- Supports the far arm of a U-shaped bracket that straddles a servo. The driven horn holds the near arm, and this piece turns freely opposite it.
- Datum: the bracket arm's inner face, with the servo's axis square to it.
- The arm has a 6.2 mm slot, rounded about the servo's axis and open toward the arm's end, and three M3 clearance holes a quarter turn apart on a 14 mm circle, none on the slot's open side.
- A 4 x 9 x 4 mm ball bearing sits on the servo's rear pin, its outer end 1.2 mm below the datum.
- The brackets vary in width, so the piece must be able to slide 0.4 mm either way along the bearing.
- It turns in a round well 20.6 mm across, whose floor is 5.7 mm below the datum.
- Load: 86 N across the axis, slow swinging.
- 90 a year.

The part is round, needs a good bearing bore and carries small threads, so I turn it from aluminium 6061 and then drill and tap it.

It is 20 mm across, which leaves 0.3 mm round it in the well, and 4.6 mm thick, which leaves 1.1 mm below. The 0.4 mm slide fits in that.

The bore is 9.01 mm, a slip fit on the bearing's outer ring, so the horn can move along and take up the bracket's tolerance instead of loading the bearing sideways. It stops at a cap 0.8 mm thick, 0.4 mm from the bearing in the middle position. Slid fully out, it still covers 2.7 mm of the ring, so 86 N gives 86 / (9 x 2.7) = 3.5 MPa.

A 6 mm spigot, 1.2 mm high, centres the arm, and the screws clamp it. There are four M3 holes on the 14 mm circle, through the full thickness, with 1 mm of metal between them and the bore. Three take the arm's screws; the fourth lies in the open slot and stays empty.

CAD program (CadQuery, mm):

```python
"""Idler horn. Slips over a 684 bearing opposite the servo's horn. The bracket arm's inner face lies on z = 0;
z runs toward the servo, so what the brief calls below the datum is +z here."""

from math import cos, radians, sin, tan
import cadquery as cq

M3 = 3
LEAD_IN = 0.3
SLIP_IN_METAL = 0.01
HORN_D = 20
HORN_T = 4.6
HORN_R = 7
HORN_CHAMFER = 0.8
PILOT_D = 6
PILOT_H = 1.2
IDLER_BEARING = (4, 5.6, 6, 9, 4)                         # 684: bore, rings, outside, width
IDLER_CAP = 0.8
IDLER_SEAT = IDLER_BEARING[3] + SLIP_IN_METAL


def polar(r, angle, across=0):
    """The point r out along a heading, and across to its left."""
    c, s = cos(radians(angle)), sin(radians(angle))
    return r * c - across * s, r * s + across * c


HORN_HOLES = [polar(HORN_R, a) for a in (0, 90, 180, 270)]

rim, pilot, seat = HORN_D / 2, PILOT_D / 2, IDLER_SEAT / 2
horn = (
    cq.Workplane("XZ")
    .polyline([(0, -PILOT_H), (pilot - LEAD_IN, -PILOT_H), (pilot, LEAD_IN - PILOT_H), (pilot, 0), (rim - HORN_CHAMFER, 0), (rim, HORN_CHAMFER),
               (rim, HORN_T - LEAD_IN), (rim - LEAD_IN, HORN_T), (seat + LEAD_IN, HORN_T), (seat, HORN_T - LEAD_IN), (seat, IDLER_CAP),
               (pilot, IDLER_CAP), (0, IDLER_CAP - pilot * tan(radians(20)))])
    .close()
    .revolve(360, (0, 0), (0, 1))
    .faces(">Z").workplane(origin=(0, 0, 0))
    .pushPoints(HORN_HOLES)
    .hole(M3)
)

result = horn
```
